A worm gearbox on a tap changer's head drives the switch shaft below and a position dial. This is its case. Datum: output axis, head's face at z = 0.

- Head: a 55.06 mm recess on the axis, 4.3 mm deep; round it a 60 x 3 mm O-ring in a groove 60 to 68.4 mm across, which the case's underside must cover; M10 threads at x ±22, y ±60.
- Output: bearings 55 x 13 mm from z −4 and z 51; wheel 106.7 mm across, pitch diameter 100.7, z 72 to 98, fitted from above.
- Worm: along y at x −66.8, z 85; 38.9 mm across; bearings 47 x 12 mm, 124 mm between them; outside these, a seal and a cap, 47 x 7 mm.
- Dial: 121.4 mm disc at x −126, z 166 to 172; its plate rests at z 127 on M5 screws at x −66.8, y ±56.
- Lid: joint at z 180.
- Tank studs at x −84, y ±45: keep 16 mm round them free up to z 40.
- Head's cover: 516 mm across, 12 mm high, its edge at x 50; its M10 x 30 bolts, the nearest at x 64, y 21, draw out upward and need room up to z 51.
- Output torque 60 N m; grease; outdoors; 300 a year.

Sand casting in A356 suits a hollow case with bosses on two crossing axes at 300 a year. The mould parts on the plane y = 0, so the worm's bosses draw out sideways, and one core forms the inside.

The lower walls are 8 mm thick, 7.1 mm where the underside slopes, and leave about 10 mm beside the wheel. The upper part is wider, with 65 mm inside radius for the dial's 60.7. Its 10 mm rim takes the lid's six M5 screws.

The lower output bearing sits 9 mm deep in the case and stands 4 mm proud, so it centres the gearbox in the head's recess.

The worm's bore is 47 mm from end to end. The worm passes through it, and both seats are cut in one holding. The wheel pushes the worm along with 2 x 60 / 0.1007 = 1,190 N. A circlip groove of 49.5 mm takes this on 189 mm², at 6 MPa.

Near the tank studs the case stands on a 90 mm wide pedestal that ends 18 mm from their centres.

The part in CadQuery (millimetres):

```python
"""Gearbox case."""

import math
import cadquery as cq

HOUSING_FIT = 0.02
DRAFT, STOCK, BLEND = 1.5, 3, 3  # sand castings: degrees, what is left on faces to be machined, and the radius in inside corners
M10_HOLE = 11
SHORT_THREAD = 14
BEARING_D, BEARING_W, BEARING_SHOULDER_D = 55, 13, 48  # 6006
WORM_BEARING_D, WORM_BEARING_W = 47, 12  # 6005
BOX_L, BOX_R, BOX_LOWER_R, BOX_UNDER, BOX_STEP, BOX_H, BOX_FOOT_T = 126, 75, 71, 53, 121, 180, 12
BOX_FOOT_Y = 75
BOX_SEAT_Y = 48
BOX_RIM_W = 10
PEDESTAL_L, PEDESTAL_W, PEDESTAL_X, PEDESTAL_CORE_D = 40, 90, -59, 38  # it ends 18 from the middle of the tank's nearest studs
WORM_Z = 85
WORM_BOSS_D = 84
WORM_BOSS_Y = 100
WORM_BEARING_Y = 62
WORM_MODULE = 3
WORM_STARTS = 2
WORM_TEETH = 33
WORM_ANGLE = 10.5
WORM_PITCH_D = WORM_MODULE * WORM_STARTS / math.sin(math.radians(WORM_ANGLE))
WHEEL_PITCH_D = WORM_MODULE * WORM_TEETH / math.cos(math.radians(WORM_ANGLE))
WORM_X = -(WORM_PITCH_D + WHEEL_PITCH_D) / 2
OUTPUT_BEARINGS = (-4, 51)
DIAL_PLATE_Z = 127
CENTRE, BOTH = [(0, 0)], (1, -1)


def lean(height):
    """How far a drafted wall falls back over its height."""
    return height * math.tan(math.radians(DRAFT))


BOX_BOLTS = [(22 * a, 60 * b) for a in BOTH for b in BOTH]
LID_SCREWS = [(BOX_R - 5, 0), (5 - BOX_R - BOX_L, 0), *[(x, way * (BOX_R - 5)) for x in (0, -BOX_L) for way in BOTH]]
DIAL_PLATE_SCREWS = [(WORM_X, 56 * way) for way in BOTH]


def boss(d, z0, z1, at=CENTRE):
    return cq.Workplane("XY", origin=(0, 0, z0)).pushPoints(at).circle(d / 2).extrude(z1 - z0)


def worm_boss(d, y0, y1):
    """A cylinder on the worm's axis."""
    return cq.Workplane("XZ", origin=(WORM_X, y1, WORM_Z)).circle(d / 2).extrude(y1 - y0)


def oval(x0, x1, width, z0, z1):
    """A round-ended bar between two centres."""
    return cq.Workplane("XY", origin=((x0 + x1) / 2, 0, z0)).slot2D(x1 - x0 + width, width).extrude(z1 - z0)


def side_drafted(points):
    """An outline (x, z) that narrows to both sides of the gearbox's parting, y = 0."""
    half = cq.Workplane("XZ").polyline(points).close().extrude(BOX_R + 1, taper=1)
    return half.union(half.mirror("XZ"))


def box_belly(inset):
    """The gearbox's lower half, which slopes up at its far end."""
    under, top = BOX_UNDER + inset, BOX_STEP + 12
    return oval(-BOX_L, 0, 2 * (BOX_LOWER_R - inset), under, top).intersect(
        side_drafted([(-220, 101 + inset), (-128, under), (BOX_R, under), (BOX_R, top), (-220, top)])
    )


def gearbox_form():
    r, end_y = WORM_BOSS_D / 2, WORM_BOSS_Y + STOCK
    foot = (
        cq.Workplane("XY")
        .box(76, 2 * BOX_FOOT_Y, BOX_UNDER, centered=(True, True, False))
        .edges("|Z")
        .fillet(14)
        .intersect(side_drafted([(-38, -20), (38, -20), (38, BOX_FOOT_T + STOCK), (-38, BOX_FOOT_T + STOCK)]))
    )
    worm_housing = (
        cq.Workplane("XY", origin=(WORM_X, 0, WORM_Z))
        .polyline([(0, -end_y), (r, -end_y), (r + lean(end_y), 0), (r, end_y), (0, end_y)])
        .close()
        .revolve(360, (0, 0), (0, 1))
        .faces("<Y or >Y")
        .edges()
        .fillet(7)
        .intersect(cq.Workplane("XY", origin=(WORM_X, 0, WORM_Z)).box(120, 2 * WORM_BOSS_Y, 120))
    )
    # the corner under the step
    form = (
        box_belly(0)
        .union(oval(-BOX_L, 0, 2 * BOX_R, BOX_STEP, BOX_H))
        .edges(cq.selectors.BoxSelector(
            (-BOX_L - BOX_LOWER_R - 1, -BOX_LOWER_R - 1, BOX_STEP - 1),
            (BOX_LOWER_R + 1, BOX_LOWER_R + 1, BOX_STEP + 1),
            boundingbox=True,
        ))
        .fillet(BLEND)
    )
    # the corner around the top of the pedestal
    form = (
        form.union(oval(-PEDESTAL_L, 0, PEDESTAL_W, 0, BOX_UNDER + 4))
        .edges(cq.selectors.BoxSelector(
            (-PEDESTAL_L - PEDESTAL_W / 2 - 5, -PEDESTAL_W / 2 - 5, BOX_UNDER - 1),
            (PEDESTAL_W / 2 + 5, PEDESTAL_W / 2 + 5, BOX_UNDER + 3),
            boundingbox=True,
        ))
        .fillet(5)
    )
    return form.union(foot).union(worm_housing)


def gearbox_room():
    """The room for the gears, which the core leaves hollow."""
    dial_plate_lugs = (
        cq.Workplane("XY", origin=(0, 0, WORM_Z + 26))
        .pushPoints([(x, y + math.copysign(3, y)) for x, y in DIAL_PLATE_SCREWS])
        .rect(20, 20)
        .extrude(DIAL_PLATE_Z + 2 - WORM_Z - 26)
        .edges("|Z")
        .fillet(3)
    )
    return (
        box_belly(8)
        .union(oval(-BOX_L, 0, 2 * (BOX_R - BOX_RIM_W), BOX_STEP + 6, BOX_H + STOCK))
        .cut(worm_boss(64, WORM_BEARING_Y - 4, WORM_BOSS_Y))
        .cut(worm_boss(64, -WORM_BOSS_Y, 4 - WORM_BEARING_Y))
        .cut(dial_plate_lugs)
        .cut(boss(70, BOX_UNDER, OUTPUT_BEARINGS[1] + BEARING_W))
    )


def make_gearbox_case():
    case = gearbox_form().cut(gearbox_room())
    case = case.cut(boss(PEDESTAL_CORE_D, -STOCK, WORM_Z - WORM_BOSS_D / 2 + 8, [(PEDESTAL_X, 0)]))
    seats = (
        cq.Workplane("XY", origin=(0, 0, BOX_FOOT_T))
        .pushPoints([(0, way * (BOX_SEAT_Y + BOX_FOOT_Y) / 2) for way in BOTH])
        .rect(80, BOX_FOOT_Y - BOX_SEAT_Y)
        .extrude(STOCK)
    )
    case = case.cut(seats).cut(boss(M10_HOLE, 0, BOX_FOOT_T, BOX_BOLTS))
    # the inside
    case = case.cut(boss(BEARING_SHOULDER_D, 0, BOX_STEP))
    for z in OUTPUT_BEARINGS:
        case = case.cut(boss(BEARING_D - HOUSING_FIT, z, z + BEARING_W))
    case = case.cut(worm_boss(WORM_BEARING_D - HOUSING_FIT, -WORM_BOSS_Y, WORM_BOSS_Y))
    groove_y = WORM_BEARING_Y + WORM_BEARING_W
    case = case.cut(worm_boss(49.5, groove_y, groove_y + 1.85))  # DIN 472
    case = case.cut(worm_boss(49.5, -groove_y - 1.85, -groove_y))
    dial_plate_seats = (
        cq.Workplane("XY", origin=(0, 0, DIAL_PLATE_Z)).pushPoints(DIAL_PLATE_SCREWS).slot2D(40, 16).extrude(2)
    )
    return (
        case.cut(dial_plate_seats)
        .cut(boss(5, BOX_H - SHORT_THREAD, BOX_H, LID_SCREWS))
        .cut(boss(5, DIAL_PLATE_Z - 12, DIAL_PLATE_Z, DIAL_PLATE_SCREWS))
    )


result = make_gearbox_case()
```
